Five infrared emitter and receiver pairs sit behind the bumper of a floor-washing robot and look forward, up to 34° to either side. They need a window that passes infrared, hides the electronics and keeps splashes out.

Heights are from the floor, x from the robot's middle. The bumper is ABS, and the window is welded to it. The bumper's wall is 3 mm thick and follows an outline of 300 mm arcs with 129 mm corners, 330 mm across at height 30; from there up it leans in by 0.6°. Its opening runs from height 47 to 76 round the whole front. It ends at x 22.5 at height 31, on a line that leans back by 0.16 mm per mm of height, with 2.5 mm corners. Four posts cross behind the opening, 3 mm inside the wall's face, at 26° and 52° to either side of straight ahead. On the right side a separate lens for a wall sensor needs a place at x 38 to 60, height 55 to 66.

A rubber strip below stands 1.2 mm proud and meets flat walls first. 20,000 a year.

The window must look black and still pass infrared. Acrylic can be dyed that way, keeps a hard, glossy surface and moulds to the curve, so the pane needs no bending into place.

It is 2.95 mm thick: its face runs flush with the bumper's wall, and 0.05 mm remains to the posts that back it. At 28.8 mm high it has 0.1 mm at top and bottom. The ends follow the opening's lean with the same gap and have 2.4 mm corners, to fit the opening's 2.5 mm ones. The weld must run right round the edge, as the posts stop no splashes and none stands behind the pane's ends.

The wall sensor's lens gets a hole of 22 x 11 mm with 1.5 mm corners, because sharp inside corners would start cracks in acrylic. It faces sideways, across the main pull, so a slide forms it. The face has no guard of its own. The strip below takes contact with flat walls, but a furniture edge that hangs at height 47 to 76 strikes the pane itself and can scratch it.

The part in build123d (millimetres):

```python
"""Window."""

from functools import cache
from math import acos, atan2, cos, degrees, hypot, radians, sin, sqrt, tan
from build123d import *

WALL = 3
DRAFT = 0.6
HALF, SIDE_R, CORNER_AT = 165, 300, 33
CORNER_R = SIDE_R - hypot(SIDE_R - HALF + CORNER_AT, CORNER_AT)
SEAM = 30
TOP = 90
BUMPER_SEAM = 31
BUMPER_LEAN = 0.16
WINDOW_Z = (47, 76)
WINDOW_END = 22.5
LENS_X, LENS_Z = (38, 60), (55, 66)


def strokes(points, closed=True):
    """Lines through (x, y) corners; (x, y, r) rounds that corner."""
    spots, corners = [Vector(p[0], p[1]) for p in points], []
    for k, p in enumerate(points):
        here = spots[k]
        if len(p) < 3 or not p[2]:
            corners.append([here])
            continue
        back, on = (spots[k - 1] - here).normalized(), (spots[(k + 1) % len(spots)] - here).normalized()
        half = acos(back.dot(on)) / 2
        run = p[2] / tan(half)
        corners.append([here + back * run, here + (back + on).normalized() * (p[2] / sin(half) - p[2]), here + on * run])
    edges = []
    for corner, after in zip(corners, corners[1:] + corners[:closed]):
        if len(corner) == 3:
            edges.append(Edge.make_three_point_arc(*corner))
        if (after[0] - corner[-1]).length > 1e-6:
            edges.append(Edge.make_line(corner[-1], after[0]))
    return edges


def poly(*points):
    return Face(Wire(strokes(points)))


def rect(x0, x1, y0, y1, r=0, grow=0):
    (x0, x1), (y0, y1), r = sorted((x0, x1)), sorted((y0, y1)), r and r + grow
    return poly((x0 - grow, y0 - grow, r), (x1 + grow, y0 - grow, r), (x1 + grow, y1 + grow, r), (x0 - grow, y1 + grow, r))


def polar(r, angle, x=0, y=0):
    return x + r * cos(radians(angle)), y + r * sin(radians(angle))


def rise(face, z0, z1, draft=DRAFT):
    """A prism that has the sketch's size at z0 and narrows toward z1; a negative draft widens it."""
    solid = Solid.extrude(Pos(0, 0, z0) * face.faces()[0], (0, 0, z1 - z0))
    flanks = [f for f in solid.faces() if f.bounding_box().size.Z > 1e-3]
    return solid.draft(flanks, Plane((0, 0, z0), z_dir=(0, 0, z1 - z0)), draft) if draft else solid


def across(face, y0, y1):
    """A side view (x, z), drawn out from y0 to y1."""
    return Solid.extrude(Pos(0, y0, 0) * Rot(90, 0, 0) * face.faces()[0], (0, y1 - y0, 0))


def cut(*tools):
    add(list(tools), mode=Mode.SUBTRACT)


def keep(tool):
    add(tool, mode=Mode.INTERSECT)


def lean(height):
    return height * tan(radians(DRAFT))


def outline_arcs():
    """Centre, radius, first and last angle of each of the eight arcs."""
    turn = degrees(atan2(CORNER_AT, SIDE_R - HALF + CORNER_AT))
    for quarter in range(0, 360, 90):
        yield polar(HALF - SIDE_R, quarter), SIDE_R, quarter - turn, quarter + turn
        yield polar(CORNER_AT * sqrt(2), quarter + 45), CORNER_R, quarter + turn, quarter + 90 - turn


def swept(edges):
    """The faces that a profile (inset, z) sweeps round the outline."""
    faces = []
    for centre, r, a0, a1 in outline_arcs():
        inward = Vector(polar(-1, a0))
        section = Plane(polar(r, a0, *centre), x_dir=inward, z_dir=inward.cross(Vector(0, 0, 1))).location
        faces += [Face.revolve(section * e, a1 - a0, Axis((*centre, 0), (0, 0, 1))) for e in edges]
    return faces


@cache
def band(*rows):
    """A ring round the outline with the closed profile (inset, z)."""
    return Solid(Shell(swept(strokes(rows))))


def ahead_of(x, z0=0, z1=100, r=0):
    """What lies ahead of a line that leans like the bumper's ends."""
    at = lambda z: x - BUMPER_LEAN * (z - BUMPER_SEAM)
    return across(poly((at(z0), z0, r), (200, z0), (200, z1), (at(z1), z1, r)), -200, 200)


def rind(outer, inner, z0=BUMPER_SEAM, z1=TOP):
    """The layer of the bumper's side between two depths."""
    a, b = lean(z0 - SEAM), lean(z1 - SEAM)
    return band((outer + a, z0), (inner + a, z0), (inner + b, z1), (outer + b, z1))


def lens_opening(grow=0):
    return Rot(90, 0, 0) * rise(rect(*LENS_X, *LENS_Z, r=1.5, grow=grow), 150, 170, 0)


@cache
def make_window():
    z0, z1 = WINDOW_Z[0] + 0.1, WINDOW_Z[1] - 0.1
    with BuildPart() as window:
        add(rind(0, WALL - 0.05, z0 - 1, z1 + 1))
        keep(ahead_of(WINDOW_END + 0.1, z0, z1, 2.4))
        cut(lens_opening())
    return window.part


result = make_window()
```
